Above each arm of a drone, two hub covers meet in a seam. This part closes it. Sizes count from the hub's axis, x along the arm, z from the arm's axis.

- The covers form a hexagon with a corner toward x. It is flat at z = 72 and slopes from 192 (axis to flat) there to 239 at z = 38. The seam is at y = 0.
- Round the arm they leave a notch 65 wide, from x = 246 outward, above a plate whose top is z = 34. Close it.
- Pilot holes for 3.5 mm tapping screws: (194, ±18), in the flat top.
- A loose lid lies flush at z = 72. Its rounded corner reaches x = 169. This part must hold it down.
- A thumb lever moves from x = 251 outward.
- Keep below z = 86.
- Outdoors, dry; 300 a year.

The underside has to follow two sloping faces, a flat and a notch at once. Sintered PA12 takes that shape directly, without a tool.

The part is a hollow cap from x = 160 to 249 and 72 mm wide at the foot, with walls of 1.6 mm, measured level, and a 1.2 mm roof at z = 83. Above z = 58 the outer wall leans in, and at the foot of that slope it is only 1.0 mm thick. Its underside is cut to the hexagon's own form, so it sits down on both covers and bridges the seam. The inner end wall lands on the lid's corner, about 6 mm in from its tip. Six of these hold the lid, which then needs no screws.

At the outer end the wall drops into the notch and stops 0.4 mm above the plate. That closes the hole without the cap riding on metal, and leaves about 2 mm to the thumb lever.

Two 11 mm bosses stand on the flat top. Their screw heads sink into them on 4 mm of nylon. A low rim, a ring and a small hump dress the outside.

CAD program (CadQuery, mm):

```python
"""Shoulder cover. Covers the seam of two hub covers above an arm, and holds the hub's lid down."""

import math
import cadquery as cq

HINGE_R = 285  # the cut for the notch ends here, well outside the cap
TAPPING_CLEAR = 3.9
TAPPING_BOSS = 8
SKIN = 1.2  # wall of the sintered covers
DECK = 32  # inner faces of the plates, above and below
PLATE_T = 2
PLATE_OUT = DECK + PLATE_T
POST_TOP = 86
COWL = [(239, -PLATE_OUT), (239, 38), (192, 72)]
COWL_TOP = 72
ARM_NOTCH = (246, 32.6)  # from this radius, half width
SHOULDER = [(PLATE_OUT + 0.4, 160, 249, 36), (58, 160, 249, 36), (83, 164, 218, 29)]  # height, from, to, half width
SHOULDER_SCREWS = [(194, -18), (194, 18)]
SHOULDER_BUMP = (226, 242, 13, 76)
SHOULDER_RING = (203, 12, 19, 1.5)  # place, inside, outside, height
SHOULDER_RIM = (2.5, 1)  # width and height, round the top


def level(z):
    return cq.Workplane("XY", origin=(0, 0, z))


def loft(wires):
    return cq.Workplane(obj=cq.Solid.makeLoft(wires, True))


def faceted(levels, wall=0):
    """A body through flat outlines (z, from, to, half width), or the room that a wall leaves in it sideways."""
    return loft(
        [
            level(z).moveTo((near + far) / 2, 0).rect(far - near - 2 * wall, 2 * (half - wall)).val()
            for z, near, far, half in levels
        ]
    )


def ends_moved(levels, first, last):
    """The levels with the first and the last raised by so much: a floor, a roof or an open end."""
    return [(levels[0][0] + first, *levels[0][1:]), *levels[1:-1], (levels[-1][0] + last, *levels[-1][1:])]


def cowl():
    """The faceted body of the hub, with a corner above the arm."""
    return loft([level(z).polygon(6, 2 * flat / math.cos(math.radians(30))).val() for flat, z in COWL])


near, far, half, top = SHOULDER_BUMP
cap_top, cap_near, cap_far, cap_half = SHOULDER[-1]
ring_x, ring_bore, ring_d, ring_h = SHOULDER_RING
rim_w, rim_h = SHOULDER_RIM

notch_from = ARM_NOTCH[0] + 0.4
notch = (
    level(0)
    .moveTo((notch_from + HINGE_R) / 2, 0)
    .rect(HINGE_R - notch_from, 2 * (ARM_NOTCH[1] - 0.4))
    .extrude(POST_TOP)
)
below = cowl().cut(notch)

bump = faceted([(SHOULDER[1][0], near - 8, far + 4, half + 3), (top, near - 8, far - 6, half)])
ring = level(cap_top).moveTo(ring_x, 0).circle(ring_d / 2).circle(ring_bore / 2).extrude(ring_h)
rim = (
    level(cap_top)
    .center((cap_near + cap_far) / 2, 0)
    .rect(cap_far - cap_near, 2 * cap_half)
    .rect(cap_far - cap_near - 2 * rim_w, 2 * (cap_half - rim_w))
    .extrude(rim_h)
)
room = faceted(ends_moved(SHOULDER, -1, -SKIN), SKIN + 0.4)
bosses = level(COWL_TOP).pushPoints(SHOULDER_SCREWS).circle((TAPPING_BOSS + 3) / 2).extrude(cap_top - COWL_TOP)
screws = level(COWL_TOP).pushPoints(SHOULDER_SCREWS).circle(TAPPING_CLEAR / 2).extrude(POST_TOP - COWL_TOP)
heads = (
    level(COWL_TOP + 4)
    .pushPoints(SHOULDER_SCREWS)
    .circle((TAPPING_BOSS - 0.5) / 2)
    .extrude(POST_TOP - COWL_TOP - 4)
)

result = (
    faceted(SHOULDER)
    .union(bump)
    .union(ring)
    .union(rim)
    .cut(room)
    .union(bosses)
    .cut(below)
    .cut(screws)
    .cut(heads)
)
```
